- Lower half of a 6 g obstacle sensor that plugs into the top of a quadcopter by hand.
- Datum: seam with the upper shell z = 0; x = y = 0 on the plug's axis; front at -y.
- Craft's opening: 14.2 x 8.0 at its top, narrowing downward by 1° a side, rear corners cut off by 1.85 at 45°, down to z -15.1, with free room below to z -17.9; above it a 15.6 x 9.4 seat at z -11.7.
- Craft's contact strip: 8.4 x 2.2 at y -1.6, rising inside the plug to z -13.6.
- Sensor board: 16.8 x 30, y -18 to 12, underside z -3.6. Fixing holes (±5.5, -12), locating holes 1.3 mm at (±5.5, 9). Its four pins reach z -16.6 and need protection.
- Infrared diodes: 3 mm, on the seam, looking out at the front, at the rear and at both sides (y 2).
- Front window: 1.1 thick, at y -23.4; its glare must not reach the receiver.
- Plugging force about 2 N; 100,000 a year.

The plug has to guide, protect and key four thin pins, so it is one piece with the shell. It is 0.06 mm smaller a side than the opening and repeats its taper and cut corners. Its hollow, 12.0 x 5.8 mm at the tip, swallows the craft's contact strip, and the pins end just inside its tip. The walls there are about 0.95 mm. The 15.4 x 9.2 mm stalk above rests on the seat.

ABS moulding suits the shape: the core runs down through the stalk, and everything else draws along the same line.

The board lies on four posts. Two have 1.2 mm pins that pass through it and locate the upper shell too; the other two take screws from below, in wells.

Half of each side and rear eye is a 3.7 mm bore at the seam, so the diodes are laid in with the board. A groove holds the window, and a 1 mm bulkhead behind it keeps its glare from the receiver.

CAD program (FreeCAD, mm):

```python
"""Lower pod shell, with its seam at z = 0. POD_Z, STALK_Z and PLUG_Z are heights in the craft, where the seam lies at POD_Z; pod_plug() is drawn at those heights and then lowered."""

import math
import FreeCAD as App
import Part
from FreeCAD import Vector


def both_sides(half):
    """A symmetric outline from its +x half, listed from front to back."""
    return [*half, *((-p[0], *p[1:]) for p in reversed(half) if p[0])]


def pairs(*places):
    """Each place and its mirror image."""
    return [(side * x, y) for x, y in places for side in (1, -1)]


def oblong(width, length, radius=0, x=0, y=0):
    return [(x + i * width / 2, y + j * length / 2, radius) for i, j in ((1, -1), (1, 1), (-1, 1), (-1, -1))]


RIB = 1.0
DRAFT = 1.0
PLAY = 0.1
BOSS_DRAFT = 0.6
SMALL_CLEAR = 1.6
SMALL_WELL = 3.2
POD_Z, POD_ROWS = 65, [(-24.2, 25.2, 11.8), (1.8, 26.6, 14), (16.4, 21.4, 10.6)]
STALK_W, STALK_L, STALK_Z, POD_TAIL_R = 15.4, 9.2, 53.3, 2.4
COLLAR_D, COLLAR_BORE, SIDE_EYE_Y, SIDE_EYE_X = 5.6, 3.7, 2, 14
POD_WALL = 1.1
POD_BOARD_Z = -3.6
POD_SCREWS, POD_PINS, POD_PIN_D = pairs((5.5, -12)), pairs((5.5, 9)), 1.2
WINDOW_Y = -23.4
WINDOW_T = 1.1
BULKHEAD_Y = -19.6
PLUG_Z = 48.3
PLUG_STEP = 0.6
PLUG_PLAY = 0.06
PLUG_KEY = 2.2
PLUG_PLAN = both_sides([(STALK_W / 2, -STALK_L / 2, 1.2), (STALK_W / 2, STALK_L / 2 - PLUG_KEY, 1.2), (STALK_W / 2 - PLUG_KEY, STALK_L / 2, 1.2)])
EMITTER_D = 3


def slope(degrees):
    return math.tan(math.radians(degrees))


def corners_of(points):
    """Each corner of a closed outline with the directions into and out of it, and its radius."""
    for a, b, c in zip([points[-1], *points], points, [*points[1:], points[0]]):
        here = Vector(b[0], b[1], 0)
        into = (here - Vector(a[0], a[1], 0)).normalize()
        out = (Vector(c[0], c[1], 0) - here).normalize()
        yield here, into, out, b[2]


def inset(points, by):
    """An anticlockwise outline moved inward."""
    moved = []
    for here, into, out, radius in corners_of(points):
        here = here + Vector(-(into.y + out.y), into.x + out.x, 0) * (by / (1 + into.dot(out)))
        moved.append((here.x, here.y, radius and max(radius - math.copysign(1, into.cross(out).z) * by, 0.3)))
    return moved


def outline(points, z=0):
    """The wire through an outline's corners, each rounded by its radius."""
    ends, edges = [], []
    for here, into, out, radius in corners_of(points):
        here = here + Vector(0, 0, z)
        half_turn = into.getAngle(out) / 2
        back = radius * math.tan(half_turn)
        middle = here + (out - into).normalize() * (radius / math.cos(half_turn) - radius)
        ends.append((here - into * back, middle, here + out * back, radius))
    for (start, middle, end, radius), following in zip(ends, [*ends[1:], ends[0]]):
        if radius:
            edges.append(Part.Arc(start, middle, end).toShape())
        edges.append(Part.LineSegment(end, following[0]).toShape())
    return Part.Wire(edges)


def prism(points, z0, z1, draft=DRAFT):
    """An outline at z0, drawn up or down to z1 and narrowing by its draft."""
    return Part.makeLoft([outline(points, z0), outline(inset(points, abs(z1 - z0) * slope(draft)), z1)], True, True)


def peg(x, y, d, z0, z1, draft=BOSS_DRAFT):
    """A round post or core pin of diameter d at z0, narrowing toward z1."""
    base, direction, length = Vector(x, y, z0), Vector(0, 0, z1 - z0), abs(z1 - z0)
    if draft:
        return Part.makeCone(d / 2, d / 2 - length * slope(draft), length, base, direction)
    return Part.makeCylinder(d / 2, length, base, direction)


def across(profile, half=60):
    """A side profile of (y, z) corners, drawn right across the craft."""
    points = [Vector(-half, y, z) for y, z in profile]
    return Part.Face(Part.makePolygon([*points, points[0]])).extrude(Vector(2 * half, 0, 0))


def rib(x0, x1, y0, y1, tip_z, root_z):
    """A rib of that size at its tip, thickening toward its root."""
    return prism(oblong(abs(x1 - x0), y1 - y0, 0, (x0 + x1) / 2, (y0 + y1) / 2), tip_z, root_z, -BOSS_DRAFT)


def bosses(places, d, tip_z, root_z):
    """Posts of diameter d at their tips; also wells, from their floors to their mouths."""
    return [peg(x, y, d, tip_z, root_z, -BOSS_DRAFT) for x, y in places]


def holes(places, d, z0, z1):
    """Plain cylinders: cut out as holes, or added as pins."""
    return [peg(x, y, d, z0, z1, 0) for x, y in places]


def lengthwise(x, z, d, y0, y1):
    """A peg that lies along y."""
    return Part.makeCylinder(d / 2, y1 - y0, Vector(x, y0, z), Vector(0, 1, 0))


def crosswise(y, z, d, x0, x1):
    """A peg that lies along x."""
    return Part.makeCylinder(d / 2, x1 - x0, Vector(x0, y, z), Vector(1, 0, 0))


def pod_section(y, width, height, by=0):
    r, c = height / 2 - by, (width - height) / 2
    return Part.Wire([
        Part.LineSegment(Vector(-c, y, -r), Vector(c, y, -r)).toShape(),
        Part.Arc(Vector(c, y, -r), Vector(c + r, y, 0), Vector(c, y, r)).toShape(),
        Part.LineSegment(Vector(c, y, r), Vector(-c, y, r)).toShape(),
        Part.Arc(Vector(-c, y, r), Vector(-c - r, y, 0), Vector(-c, y, -r)).toShape(),
    ])


def pod_slab(y0, y1):
    """A slice of the pod's length whose ends lean in from the seam."""
    return across([(y0, 0), (y0 + 0.2, -10), (y1 - 0.2, -10), (y1, 0), (y1 - 0.2, 10), (y0 + 0.2, 10)])


def pod_body(by=0):
    """The pod's hull about its seam plane."""
    hull = Part.makeLoft([pod_section(y - by * (y == POD_ROWS[-1][0]), w, h, by) for y, w, h in POD_ROWS], True, True)
    tail = max(hull.Faces, key=lambda f: f.CenterOfMass.y)
    return hull.makeFillet(POD_TAIL_R - min(by, POD_WALL), tail.Edges)


def pod_plug(grow=0):
    """The tapered end of the pod's stalk, which shrouds its pins. Its rear corners are cut off, so that it enters one way round only."""
    return prism(inset(PLUG_PLAN, PLUG_STEP - grow), STALK_Z + 0.5, PLUG_Z)


def pod_openings():
    """The mouth that the window closes, and the bores of the side and rear eyes."""
    front, width, height = POD_ROWS[0]
    return [Part.Face(pod_section(front - 1, width, height, POD_WALL + 0.3)).extrude(Vector(0, 6, 0)),
            crosswise(SIDE_EYE_Y, 0, COLLAR_BORE, -SIDE_EYE_X - 1, SIDE_EYE_X + 1),
            lengthwise(0, 0, COLLAR_BORE, 10, POD_ROWS[-1][0] + 2)]


def pod_half(side):
    """The upper (1) or lower (-1) shell, with half of each eye, of the window's groove, and of the bulkhead that keeps the window's glare out."""
    front, back = POD_ROWS[0][0], POD_ROWS[-1][0]
    shell = pod_body().common(pod_slab(front + 0.05, back + 1))
    shell = shell.fuse([crosswise(SIDE_EYE_Y, 0, COLLAR_D, -SIDE_EYE_X, SIDE_EYE_X), lengthwise(0, 0, COLLAR_D, back - 2, back + 0.6)])
    cavity = pod_body(POD_WALL)
    shell = shell.cut(cavity.common(pod_slab(WINDOW_Y - 0.15, WINDOW_Y + WINDOW_T + 0.15)))
    shell = shell.cut(cavity.common(pod_slab(WINDOW_Y + WINDOW_T + 1.1, back)))
    for opening in pod_openings():
        shell = shell.cut(opening)
    bulkhead = rib(-15, 15, BULKHEAD_Y, BULKHEAD_Y + RIB, 0, side * 8).common(pod_body(POD_WALL / 2))
    shell = shell.fuse(bulkhead.cut(lengthwise(0, 0, EMITTER_D + 2 * PLAY, BULKHEAD_Y - 1, BULKHEAD_Y + 2)))
    return shell.common(Part.makeBox(80, 80, 30, Vector(-40, -40, 0 if side > 0 else -30))).removeSplitter()


def pod_wells():
    return bosses(POD_SCREWS, SMALL_WELL, POD_BOARD_Z - RIB, -8)


def stalk_hollow():
    return prism(inset(PLUG_PLAN, PLUG_STEP + POD_WALL - 0.2), -4.5, PLUG_Z - POD_Z - 0.1)


shell = pod_half(-1)
shell = shell.fuse(prism(oblong(STALK_W, STALK_L, 0.6), STALK_Z - POD_Z, -6, -BOSS_DRAFT))
plug = pod_plug(-PLUG_PLAY)
plug = plug.makeChamfer(0.3, min(plug.Faces, key=lambda f: f.CenterOfMass.z).Edges)
shell = shell.fuse(plug.translated(Vector(0, 0, -POD_Z)))
shell = shell.fuse(bosses(POD_SCREWS, SMALL_WELL + 2 * RIB, POD_BOARD_Z, -5.7) + bosses(POD_PINS, 2.6, POD_BOARD_Z, -5.5))
shell = shell.fuse(holes(POD_PINS, POD_PIN_D, POD_BOARD_Z, POD_BOARD_Z + 2.4))
for hollow in [stalk_hollow(), *pod_wells(), *holes(POD_SCREWS, SMALL_CLEAR, POD_BOARD_Z - RIB, POD_BOARD_Z)]:
    shell = shell.cut(hollow)

result = shell.removeSplitter()
Part.show(result)
```
